Design the housing that stands on the drone's circuit board, holds the cell upright and carries a lamp cap. Origin: centre line at the ground; x right, y rear, z up, in mm.

- Board: 28.6 square with its corners cut to 35.4 across, top at z 7.8; its edge may carry load. A tub surrounds it up to z 9.3.
- Cell: 15 (x) by 7.5, in the middle; its upper pad needs a stop at z 30.4.
- Cap: 6.2 flange, 1.55 thick, with a 2.4 key toward the rear, seat at z 31.3. It brings 30 N down.
- 1.4 screws rise to z 11.6 at (12.1, −9.8) and (−12.1, 9.8).
- Blades sweep beyond 11.5 from the centre, z 19.7 to 22.5.
- Plugs and wires leave each side within 6 of its middle, up to 2 above the board.
- Receivers look up at (11.3, 8.4), rearward at (−5.8, 14) and forward at (5.8, −14). The first is 4.1 square and 0.9 high; the others need openings 7.8 wide, up to 3.5 above the board.
- The cap's lead, 0.8 wide, leaves at x 5.6 and climbs the rear.

Mark the front and rear sides by touch. 200,000 yearly.

The blades decide the outline. A wide skirt covers the board, and above it an 18 mm square tower leaves 2.5 mm to the blades.

It is injection moulded in PP with walls of 0.8 to 0.9 mm. The skirt stands on the board's edge inside the tub. Its notches for plugs and receivers, and the slit for the cap's lead, open downward with 3° of lean, so the mould needs no slides. An upward window serves the third receiver.

Four webs guide the cell's flat sides, and the closed roof is its stop. A collar with a 6.05 mm bore grips the cap's 6.2 mm flange. Two ribs on the tower hold the lead between them where it passes the blades. Their draft opens the gap from 0.66 to 0.76 mm over the blades' height, so they pinch the 0.8 mm lead all the way. With each rib 0.05 mm farther out, the gap would reach 0.86 mm, and above z 20.7 the lead would lie loose. Pairs of pips mark front and rear.

The roof is the weak section: 3 × 30 / (2π × 0.9²) × 1.42 = 25 MPa as a clamped 16 mm plate, against a yield near 30 MPa. The webs help, but the thin walls do not clamp it fully, so a press test must decide.

The part in CadQuery (millimetres):

```python
"""Pod cover."""

import math
import cadquery as cq

DRAFT = 1
LEAN = math.tan(math.radians(DRAFT))
SHUT_OFF = 3  # the draft of the notches and the slit, at whose edges the mould's halves shut on each other
SHUT_LEAN = math.tan(math.radians(SHUT_OFF))
WALL = 0.8
PLAY = 0.2  # between two moulded faces
RELIEF = 0.05
LEAD_IN = 0.3
RIM_R = 47
SEAT_GRIP = 0.15
RING_FLANGE = (6.2, 1.55)
RING_KEY = (2.4, 0.7)
TOP_LEAD_D, TOP_LEAD_X, CLIP_TOP = 0.8, 5.6, 23.5  # the cap's lead climbs the tower's back
ARMS = {"right": 0, "rear": 90, "left": 180, "front": 270}
PIP_D = 1
PIP_H = 0.3
BOARD_HALF, BOARD_DIAGONAL, BOARD_CORNER = 14.3, 17.7, 2
BOARD_T, BOARD_Z = 0.8, 7
BOARD_TOP = BOARD_Z + BOARD_T
PART_PLAY = 0.3  # between a part on the board and a moulded wall
SHOULDER_Z, DECK_T = 13.1, 0.9  # skirt, shoulder, step and roof are that thick
STEP_W, STEP_Z = 20.4, 18.5
TOWER_W, TOWER_TOP, TOWER_CORNER = 18, 31.3, 2.2
TIERS = [(STEP_W, TOWER_CORNER + 0.3, SHOULDER_Z, STEP_Z), (TOWER_W, TOWER_CORNER, STEP_Z, TOWER_TOP)]  # width, corner, foot, top
CELL_T = 7.5
CELL_SWELL = 0.15
ROOF_Z = TOWER_TOP - DECK_T  # the cell's stop: flat and closed, with the cap and its lamp on its other side
CELL_WEB_X, CELL_WEB_Z = 4.6, 21.5
BAY_Y = CELL_T / 2 + PLAY + CELL_SWELL
SCREW_D = 1.4
PILOT_D = 1.1
BOSS_D = 3
POD_SCREWS = [(12.1, -9.8), (-12.1, 9.8)]
NOTCH_W, NOTCH_H = 12, 2.3
UP_RECEIVER_AT, UP_EYE = (11.3, 8.4), (2.6, 3.6)
UP_RECEIVER_W, UP_RECEIVER_H = 4.1, 0.9  # with its solder
SIDE_RECEIVER_AT, SIDE_EYE = (14, 5.8), (7.8, 3.5)  # its face, along and across the arm, and its window
EYE_ARMS = (ARMS["rear"], ARMS["front"])  # the sides with a receiver


def turn(body, angle):
    return body.rotate((0, 0, 0), (0, 0, 1), angle)


def web(outline, width, free_end, lean=LEAN):
    """An upright rib with that (radius, height) outline, width thick at its free end, "top" or "bottom", and drafted from there."""
    low, high = min(z for _, z in outline) - 0.1, max(z for _, z in outline) + 0.1
    thin, thick = width / 2, width / 2 + (high - low) * lean
    below, above = (thick, thin) if free_end == "top" else (thin, thick)
    section = (
        cq.Workplane("YZ")
        .polyline([(-below, low), (below, low), (above, high), (-above, high)])
        .close()
        .extrude(2 * RIM_R, both=True)
    )
    return cq.Workplane("XZ").polyline(outline).close().extrude(thick + 1, both=True).intersect(section)


def octagon(grow, z=0):
    """The board's outline, grown on all sides."""
    a = BOARD_HALF + grow
    b = math.sqrt(2) * (BOARD_DIAGONAL + grow) - a
    points = [(a, -b), (a, b), (b, a), (-b, a), (-a, b), (-a, -b), (-b, -a), (b, -a), (a, -b)]
    outline = cq.Sketch().polygon(points).vertices().fillet(BOARD_CORNER + grow)
    return cq.Workplane(origin=(0, 0, z)).placeSketch(outline)


def side_notches(free_end, bottom, plug_top, eye_top, lean=LEAN):
    """The openings in the pod's sides, for each arm's plugs and for the two side receivers"""
    notch = lambda width, top: web([(BOARD_HALF - 2, bottom), (BOARD_HALF + 3, bottom), (BOARD_HALF + 3 - (top - bottom) * lean, top), (BOARD_HALF - 2, top)], width, free_end, lean)
    plugs = notch(NOTCH_W, plug_top)
    eye = notch(SIDE_EYE[0], eye_top).translate((0, SIDE_RECEIVER_AT[1], 0))
    return [*(turn(plugs, angle) for angle in ARMS.values()), *(turn(eye, angle) for angle in EYE_ARMS)]


def screw_places():
    """The pod's two screws, each with its x toward the nearest wall."""
    return [cq.Location((x, y, 0), (0, 0, 1), 0 if x > 0 else 180) for x, y in POD_SCREWS]


def square(width, corner, z):
    outline = cq.Sketch().rect(width, width).vertices().fillet(corner)
    return cq.Workplane(origin=(0, 0, z)).placeSketch(outline)


def skirt_notches():
    """The side openings, and the slit through skirt and shoulder by which the cap's lead leaves"""
    start, end, bottom, top = STEP_W / 2 + RELIEF, BOARD_HALF + 3, BOARD_TOP - 1, SHOULDER_Z + 0.2
    slit = web([(start - 0.1, bottom), (end, bottom), (end - (top - bottom) * SHUT_LEAN, top), (start, top)], TOP_LEAD_D + 0.6, "top", SHUT_LEAN)
    slit = turn(slit, 90).translate((TOP_LEAD_X, 0, 0))
    return [*side_notches("top", bottom, BOARD_TOP + NOTCH_H, BOARD_TOP + SIDE_EYE[1], SHUT_LEAN), slit]


# Skirt, step and tower. The skirt enters the tub and bears on the board's edge.
cover = octagon(0, BOARD_TOP).extrude(SHOULDER_Z - BOARD_TOP, taper=DRAFT).edges(">Z").fillet(0.6)
for width, corner, bottom, top in TIERS:
    tier = square(width, corner, bottom).extrude(top - bottom, taper=DRAFT)
    cover = cover.union(tier).edges(">Z").fillet(0.6)
cover = cover.cut(octagon(-DECK_T, BOARD_TOP).extrude(SHOULDER_Z - BOARD_TOP - DECK_T, taper=DRAFT))
for width, corner, bottom, top in TIERS:
    cover = cover.cut(square(width - 2 * WALL, corner - WALL, bottom - DECK_T).extrude(top - bottom, taper=DRAFT))
for notch in skirt_notches():
    cover = cover.cut(notch)

# Four webs that guide the cell
side, roof = TOWER_W / 2 - WALL + 0.2, ROOF_Z + 0.2
guide = web([(BAY_Y - 0.1, roof), (BAY_Y, CELL_WEB_Z + 1.5), (BAY_Y + 0.8, CELL_WEB_Z), (side, CELL_WEB_Z), (side - 0.15, roof)], WALL, "bottom")
for way in (1, -1):
    for angle in (90, 270):
        cover = cover.union(turn(guide, angle).translate((way * CELL_WEB_X, 0, 0)))

# Collar for the cap, with a notch for its key
collar_h = RING_FLANGE[1] - PLAY
key_notch = cq.Workplane(origin=(0, 0, TOWER_TOP)).box(RING_KEY[0] + PLAY, RING_FLANGE[0], collar_h, centered=(True, False, False))
lead_in = cq.Solid.makeCone(
    (RING_FLANGE[0] - SEAT_GRIP) / 2 - RELIEF,
    RING_FLANGE[0] / 2 + 0.15,
    LEAD_IN + 0.1,
    pnt=cq.Vector(0, 0, TOWER_TOP + collar_h - LEAD_IN - 0.1),
    dir=cq.Vector(0, 0, 1),
)
collar = (
    cq.Workplane(origin=(0, 0, TOWER_TOP))
    .circle(RING_FLANGE[0] / 2 + WALL)
    .circle((RING_FLANGE[0] - SEAT_GRIP) / 2)
    .extrude(collar_h)
    .cut(key_notch)
    .cut(cq.Workplane(obj=lead_in))
)
cover = cover.union(collar)

# Two ribs that pinch the cap's lead where it passes the blades, and the pips of the front and rear sides. The ribs' gap is widest at their top, and no wider than the lead there.
root, crest = TOWER_W / 2 - WALL / 2, STEP_W / 2 - 0.2
clip = web([(root, STEP_Z - WALL / 2), (crest - 0.3, STEP_Z - WALL / 2), (crest, STEP_Z - 0.3), (crest - 0.1, CLIP_TOP - 0.5), (root, CLIP_TOP)], WALL - 0.1, "top")
for way in (1, -1):
    cover = cover.union(turn(clip, 90).translate((TOP_LEAD_X + way * (TOP_LEAD_D + WALL - 0.1) / 2, 0, 0)))
pips = (
    cq.Workplane(origin=(0, 0, SHOULDER_Z))
    .rarray(2 * PIP_D, STEP_W / 2 + BOARD_HALF, 2, 2)
    .circle(PIP_D / 2)
    .extrude(PIP_H)
)
cover = cover.union(pips)

# Screw bosses, tied to the skirt, and the window of the upper receiver
boss_h = SHOULDER_Z - DECK_T - BOARD_TOP
tie = BOARD_HALF - 0.4 - POD_SCREWS[0][0]
boss = (
    cq.Workplane(origin=(0, 0, SHOULDER_Z - DECK_T))
    .circle(BOSS_D / 2)
    .extrude(-boss_h, taper=DRAFT / 2)
    .moveTo(tie / 2, 0)
    .rect(tie, BOSS_D - 0.6)
    .extrude(-boss_h, taper=DRAFT / 2)
)
for place in screw_places():
    cover = cover.union(cq.Workplane(obj=boss.val().moved(place)))
underside = cq.Workplane(cq.Plane(origin=(0, 0, BOARD_TOP), xDir=(1, 0, 0), normal=(0, 0, -1)))
cover = (
    cover.copyWorkplane(underside)
    .pushPoints([(x, -y) for x, y in POD_SCREWS])
    .cskHole(PILOT_D, SCREW_D + 2 * RELIEF, 82, depth=SHOULDER_Z - BOARD_TOP - WALL)
)
window = (
    cq.Workplane(origin=(UP_RECEIVER_AT[0] + 0.5, UP_RECEIVER_AT[1], SHOULDER_Z - DECK_T))
    .rect(*UP_EYE)
    .extrude(DECK_T)
    .edges("|Z")
    .fillet(0.8)
)
cover = cover.cut(window)

# Room for that receiver inside the skirt's foot
room = (
    cq.Workplane(origin=(*UP_RECEIVER_AT, BOARD_TOP))
    .rect(UP_RECEIVER_W + 2 * PART_PLAY, UP_RECEIVER_W + 2 * PART_PLAY)
    .extrude(UP_RECEIVER_H + PART_PLAY)
    .edges("|Z")
    .fillet(PART_PLAY)
)
cover = cover.cut(room)

result = cover
```
